A technician pushes a plug-in card home, or pulls it out, by a handle at each end of its front panel. Design that handle; both ends use the same one, 2,000 a year.

Datum: the panel's front face at the handle screw's axis. The panel is 2.5 mm thick and reaches 12.55 mm above and 7.45 mm below the axis; the handle must stay within that. Two 2.5 mm holes, 5.1 mm above and below the axis, are there to stop it turning. The M2.5 x 12 screw has a 5 mm head, and its nut ends 8.8 mm behind the datum.

A rack screw with a 5.5 mm head stands 11.6 mm to one side and needs a screwdriver. A flat plate, 12.4 x 19.6 x 0.8 mm, closes the handle's outer face and must slide out to reach the screw.

Load: 90 N either way, from one hand. Indoor cabinet air.

Fingers need an edge to pull on, so the handle rises 8 to 8.3 mm wide and flares to 14.8 mm, giving 3.25 mm a side. Seen from the front, the flare ends 1.45 mm from the rack screw's head. The whole handle stands 13.8 mm off the panel.

It is moulded in PBT-GF30 V0, hollowed from the front so that the neck's sides are 1.2 mm thick and don't sink. The screw sits on a 1.5 mm floor: 90 / (π x 5 x 1.5) = 4 MPa in shear, and 1.5 + 8.8 = 10.3 mm lets the 12 mm screw pass its nut. Two 2.4 mm pegs, 2.2 mm long, end inside the panel and hold the handle square within 0.6°.

The plate lies on a ledge at 12 mm, in a seat open at both ends, 0.3 mm wider and 0.2 mm higher than the plate. Four hooks, 0.6 mm deep and 2.5 mm long, keep it from lifting. Nothing in the seat stops it sliding out by itself, so a dab of soft glue holds it, on the ledge at the end that the plate reaches last. At about 1 MPa, 2 mm² of glue holds 2 N: far more than the plate's weight of 0.005 N, yet weak enough to give when the plate is pushed out with a screwdriver. A fresh dab goes on when the plate is put back. The mould parts at the flare's widest point, and a short slide at each end forms the hooks' undersides.

The model, in FreeCAD:

```python
"""Handle. Z points out of the panel and +Y down; the origin is on the panel's front face at mid-height, 2.55 mm above the screw's axis."""

import FreeCAD as App
import Part
from FreeCAD import Vector

M25 = 2.7
PANEL_H = 20
PANEL_T = 2.5
SCREW_Z = 7.45
AXIS_Z = PANEL_H / 2
PEG_OFF = 5.1
PEG_D = 2.4
GRIP = [(0, 8, 19.6), (8, 8.3, 19.9), (11.2, 14.8, PANEL_H)]
HOLLOW = [(1.5, 5.6, 17), (8.6, 5.8, 17.2), (11.4, 10, 17.4), (12, 10, 17.4)]
FLOOR, LEDGE, LIP = HOLLOW[0][0], HOLLOW[-1][0], 13.8
PLATE_W = 12.4
PLATE_T = 0.8
SEAT_W, SEAT_H, HOOK, HOOK_L = PLATE_W + 0.3, PLATE_T + 0.2, 0.6, 2.5  # the plate slides in under a hook at each end of the lips, and a dab of glue on the ledge holds it


def tapered(sections):
    wires = []
    for z, w, l in sections:
        x, y = w / 2, l / 2
        wires.append(Part.makePolygon([
            Vector(-x, -y, z), Vector(x, -y, z), Vector(x, y, z), Vector(-x, y, z), Vector(-x, -y, z),
        ]))
    return Part.makeLoft(wires, True, True)


def handle_core():
    """The hollow and the screw's hole."""
    core = tapered(HOLLOW)
    floor_edges = [e for e in core.Edges if abs(e.CenterOfMass.z - FLOOR) < 0.01]
    core = core.makeFillet(0.3, floor_edges)
    return core.fuse(Part.makeCylinder(M25 / 2, FLOOR, Vector(0, AXIS_Z - SCREW_Z, 0)))


handle = tapered(GRIP + [(LIP, *GRIP[-1][1:])])
handle = handle.cut(handle_core())
for w, l, h in ((SEAT_W, PANEL_H, SEAT_H), (SEAT_W - 2 * HOOK, PANEL_H, LIP), (SEAT_W, PANEL_H - 2 * HOOK_L, LIP)):
    handle = handle.cut(Part.makeBox(w, l, h, Vector(-w / 2, -l / 2, LEDGE)))

peg_h = PANEL_T - 0.3
pegs = [
    Part.makeCylinder(PEG_D / 2, peg_h, Vector(0, AXIS_Z - SCREW_Z + y, -peg_h))
    for y in (-PEG_OFF, PEG_OFF)
]
handle = handle.multiFuse(pegs).removeSplitter()

result = handle
Part.show(result)
```
